Drone batteries hang in holders and slide out rearward. This case holds cells, monitor board and plug. Datum: middle of the lower front edge; y rearward, z up.

- Holder: lips 74.8 mm apart, z = 73 to 75.9, then 45° flanks to a channel 82.8 wide, up to z = 84. A V-shaped rib at x = 33 reaches down to 80.8. Its nose fills y < 22 above z = 73. A catch drops behind y = 225.
- Plug: 34 x 14 x 8 mm, front at y = 22, middle at z = 77; M2.5 threads at x = ±21, z = 76, facing forward at y = 27.
- Cells: 76 x 188 x 60 mm on a 1 mm pad; they swell 4 mm.
- Board: 81 x 65.4 x 1.6 mm, upright behind the cells.
- Rear: 12 mm button, four lamps, handle screws at x = ±30.5, z = 35.
- Sides: closed by 0.8 mm plates.
- Pack: 1.95 kg; 200 a year.

Rail, ribs, grooves and plug seat in one piece would need a costly mould, so the case is printed in ASA. It is an open frame, 82 x 225 mm, and cells and board go in from the side before the plates close it. It is built up across its width, so the pack's weight pulls along the layers at the rail's neck.

The dovetail's neck is 74 mm wide and flares at 45° to 82 mm, with 0.4 mm of play on each side. A groove at x = 33 passes the holder's rib, so a reversed pack will not enter. The rail starts at y = 22 with a 5 mm wall, against which screws draw the plug.

The cells lie on a flat floor at z = 5, 1.6 mm thick with five ribs below. Above them 4.5 mm stays free for swelling. A wireway under the 2 mm roof takes the plug's leads, and grooves hold the board. Raised pads guard the front corners and their screws. Nine screws fix each side plate.

The part in FreeCAD (millimetres):

```python
"""Pack case. A frame that is open at both sides, with a dovetail along its top."""

import FreeCAD as App
import Part
from FreeCAD import Vector

M2_5_CLEAR = 2.7
PILOT_2_2, PILOT_2_9 = 1.75, 2.3  # holes for thread-forming screws
CASE_W, CASE_L, CASE_H, CASE_TOP, CASE_STEP = 82, 225, 72, 83, 22
CASE_FLOOR, CASE_END, CASE_ROOF, CASE_RIB = 1.6, 3, 2, 6
CELLS_Z, CASE_CEILING, WIREWAY_X = 5, 70.5, 34
DOVETAIL_X = 37
DOVETAIL_Z = 75.5
RAIL_NOSE = (2, 6)
KEYWAY_X = 33
KEYWAY_DEPTH = 3
CASE_RIBS_Y = (3, 58, 112, 167, 222)
CASE_SCREWS = [(y, CELLS_Z / 2) for y in CASE_RIBS_Y] + [(y, z) for y in (CASE_RIBS_Y[0], CASE_RIBS_Y[-1]) for z in (35, 68.5)]
PANEL, PANEL_RIB, PANEL_DEPTH = (35, 27), 2, 0.8
BUMPERS = [(0, 7, 16, 2.5), (32, 40, 4, 1.2), (65, CASE_H, 16, 1.2)]  # lower and upper edge, width, thickness
CELLS = (76, 188, 60)
CELLS_Y = 7
CELL_STOP = (2, 9)
MONITOR, MONITOR_Y, MONITOR_Z, GROOVE_W = (81, 65.4, 1.6), 207, 4.3, 2
BUTTON_Z, BUTTON_D, LAMP_Z, LAMP_PITCH = 52, 12, 22, 8
HANDLE_X = 30.5
HANDLE_Z = 35
PLUG = (34, 14, 8)
PLUG_Z = 77
STEP_WALL = 5
PLUG_SCREW = (21, 24, 76)
SIDES = (-1, 1)
X, Y, Z = Vector(1, 0, 0), Vector(0, 1, 0), Vector(0, 0, 1)


def block(xs, ys, zs):
    """A box between limits."""
    size = [abs(b - a) for a, b in (xs, ys, zs)]
    return Part.makeBox(*size, Vector(min(xs), min(ys), min(zs)))


def bore(starts, way, d, depth):
    """Holes that run from each start along way."""
    return [Part.makeCylinder(d / 2, depth, Vector(*start), way) for start in starts]


def outline(points, z):
    """A level face through corners, at z."""
    corners = [Vector(x, y, z) for x, y in points]
    return Part.Face(Part.makePolygon(corners + corners[:1]))


def section(points, y):
    """An upright face through corners, at y."""
    corners = [Vector(x, y, z) for x, z in points]
    return Part.Face(Part.makePolygon(corners + corners[:1]))


def both(half):
    return (-half, half)


def mirrored_section(half, y):
    return section(half + [(-u, v) for u, v in half[::-1]], y)


def vee(depth, top, y):
    """Section of the keyway or its key, at y."""
    return section([(KEYWAY_X - depth, top), (KEYWAY_X, top - depth), (KEYWAY_X + depth, top)], y)


def panel(x, z):
    """A sunk panel around x and z, with sides at 45 degrees."""
    wires = []
    for y in (0, PANEL_DEPTH):
        u, v = PANEL[0] / 2 - y, PANEL[1] / 2 - y
        wires.append(section([(x - u, z - v), (x + u, z - v), (x + u, z + v), (x - u, z + v)], y).OuterWire)
    return Part.makeLoft(wires, True, True)


PLUG_SCREWS = [(x, *PLUG_SCREW[1:]) for x in both(PLUG_SCREW[0])]

w, rise = CASE_W / 2, CASE_W / 2 - DOVETAIL_X
inner, cells_end = CASE_TOP - CASE_ROOF, CELLS_Y + CELLS[1] + 1

case = block(both(w), (0, CASE_L), (0, CASE_H))
rail = [(DOVETAIL_X, CASE_H), (DOVETAIL_X, DOVETAIL_Z), (w, DOVETAIL_Z + rise), (w, CASE_TOP)]
case = case.fuse(mirrored_section(rail, CASE_L).extrude(Y * (CASE_STEP - CASE_L))).removeSplitter()
case = case.cut(vee(KEYWAY_DEPTH, CASE_TOP, CASE_L).extrude(Y * -CASE_L))
for side in SIDES:
    nose = [(side * w, CASE_STEP + RAIL_NOSE[1]), (side * w, CASE_STEP), (side * (w - RAIL_NOSE[0]), CASE_STEP)]
    case = case.cut(outline(nose, DOVETAIL_Z).extrude(Z * CASE_TOP))

# the cells' room, the ribs under its floor and the wireway over it
case = case.cut(block(both(w), (CASE_END, CASE_L - CASE_END), (CELLS_Z, CASE_CEILING)))
case = case.cut(block(both(w), (CASE_END, CASE_L - CASE_END), (0, CELLS_Z - CASE_FLOOR)))
way = [(WIREWAY_X, CASE_CEILING), (WIREWAY_X - inner + CASE_CEILING, inner)]
case = case.cut(mirrored_section(way, CASE_L - CASE_END).extrude(Y * -(CASE_L - CASE_STEP - CASE_END - STEP_WALL)))
ribs = []
for y, z in CASE_SCREWS:
    ribs.append(block(both(w), (y - CASE_RIB / 2, y + CASE_RIB / 2), (0, CELLS_Z) if z < CELLS_Z else (z - CASE_RIB / 2, z + CASE_RIB / 2)))
ribs.append(block(both(w), (cells_end, cells_end + CELL_STOP[0]), (CELLS_Z, CELL_STOP[1])))
groove = (MONITOR_Y - 2, MONITOR_Y + GROOVE_W + 2)
ribs.append(block(both(w), groove, (0, MONITOR_Z + 2)))
for side in SIDES:
    ribs.append(section([(side * w, CASE_CEILING), (side * w, CASE_CEILING - 3), (side * (WIREWAY_X + 3), CASE_CEILING - 3),
                         (side * WIREWAY_X, CASE_CEILING)], groove[0]).extrude(Y * (groove[1] - groove[0])))
for rib in ribs:
    case = case.fuse(rib).removeSplitter()
case = case.cut(block(both(w), (MONITOR_Y - 0.2, MONITOR_Y - 0.2 + GROOVE_W), (MONITOR_Z, MONITOR_Z + MONITOR[1] + 0.3)))
case = case.cut(bore([(x, CASE_L, HANDLE_Z) for x in both(HANDLE_X)], -Y, PILOT_2_9, CASE_RIB))
case = case.cut(block(both(PLUG[0] / 2 + 0.1), (CASE_STEP, CASE_STEP + PLUG[1]), (PLUG_Z - PLUG[2] / 2 - 0.1, inner)))
case = case.cut(bore(PLUG_SCREWS, Y, M2_5_CLEAR + 0.2, STEP_WALL))
case = case.cut(bore(PLUG_SCREWS, -Y, 5.2, STEP_WALL))

# four sunk panels leave a cross of ribs on the front; bumpers guard its corners and the screws between them
case = case.cut([panel(x, CASE_H / 2 + z) for x in both((PANEL[0] + PANEL_RIB) / 2) for z in both((PANEL[1] + PANEL_RIB) / 2)])
for side in SIDES:
    for low, high, width, thick in BUMPERS:
        pad = [(w, PANEL_DEPTH), (w, -thick), (w - width, -thick), (w - width - thick - 2 * PANEL_DEPTH, PANEL_DEPTH)]
        bumper = outline([(side * x, y) for x, y in pad], low).extrude(Z * (high - low))
        case = case.fuse(bumper).removeSplitter()
    case = case.cut(bore([(side * w, y, z) for y, z in CASE_SCREWS], X * -side, PILOT_2_2, 8))
case = case.cut(bore([(0, CASE_L, BUTTON_Z)], -Y, BUTTON_D + 0.2, CASE_END))
case = case.cut(bore([(k * LAMP_PITCH, CASE_L, LAMP_Z) for k in (-1.5, -0.5, 0.5, 1.5)], -Y, 2.5, CASE_END))

result = case.removeSplitter()
Part.show(result)
```
